Across the front of a transport robot's battery bay stands a wall that takes the load of two deck posts into the frame. With the origin at the robot's centre line on top of the 3 mm floor plate, the posts are 30 mm square at ±175 mm and stand against the wall's rear face; two lengthwise plates, 3 mm thick and 90 mm high, cross it at ±105.5 mm and are slotted from their top edge down to 45 mm. Cable bundles pass at ±128 mm, 72 mm up, in rubber grommets for 30 mm holes. One post may press down with 770 N. The side skins are 496 mm apart and the cover lies 160 mm up; 200 are needed a year.

A post outside the lengthwise plate loads this wall as a short cantilever, so I stand a 3 mm S235 sheet on edge. Laser cutting makes every opening in one pass, and the sheet is welded into the frame.

It is 396 mm wide, which leaves 8 mm beyond each post for a weld, and 105 mm high. At each crossing a 3.2 mm slot rises 45 mm from the bottom edge to half-lap with the slotted plate. That is where the post bends the wall most: 770 N × 69.5 mm on the remaining 60 mm gives about 30 MPa.

The two 30 mm grommet holes lie between crossing and post, where the full height is otherwise intact. Two 30 mm tabs, 2.5 mm deep, locate the wall in the floor plate without standing through it. The top corners are rounded 6 mm, and a 160 × 60 mm window opens the middle.

CAD program (FreeCAD, mm):

```python
"""Bulkhead, drawn lying flat: x runs across the robot, y is the height above the floor plate's top, and z = 0 is the middle of the sheet.

FLOOR_Z, BULKHEAD_TOP, HALF_LAP_Z and GROMMET_Z are heights above the ground, which lies 60 mm below the floor plate's top.
"""

import FreeCAD as App
import Part
from FreeCAD import Vector

SIDES = (1, -1)  # left, right
PLATE = 3
FLOOR_Z = 60
RAIL_X = 105.5
BULKHEAD_TAB_X = (-50, 50)
TAB_L = 30
BULKHEAD_W = 396
BULKHEAD_TOP = 165
HALF_LAP_Z = 105
SLOT_PLAY = 0.2
GROMMET_X, GROMMET_Z, GROMMET_HOLE = 128, 132, 30


def block(x, y, width, height):
    """A block as thick as the sheet, centred on (x, y)."""
    return Part.makeBox(width, height, PLATE, Vector(x - width / 2, y - height / 2, -PLATE / 2))


def upright_edges(shape):
    return [e for e in shape.Edges if e.BoundBox.ZLength > PLATE / 2]


top = BULKHEAD_TOP - FLOOR_Z
wall = block(0, top / 2, BULKHEAD_W, top)
wall = wall.makeFillet(6, [e for e in upright_edges(wall) if e.CenterOfMass.y > top / 2])

slots = [block(s * RAIL_X, 0, PLATE + SLOT_PLAY, 2 * (HALF_LAP_Z - FLOOR_Z) + SLOT_PLAY) for s in SIDES]
window = block(0, top / 2, 160, 60)
window = window.makeFillet(12, upright_edges(window))
grommets = [
    Part.makeCylinder(GROMMET_HOLE / 2, PLATE, Vector(s * GROMMET_X, GROMMET_Z - FLOOR_Z, -PLATE / 2))
    for s in SIDES
]
wall = wall.cut(slots + [window] + grommets)

tabs = [block(x, 0, TAB_L, 2 * PLATE - 1) for x in BULKHEAD_TAB_X]
result = wall.fuse(tabs).removeSplitter()
Part.show(result)
```
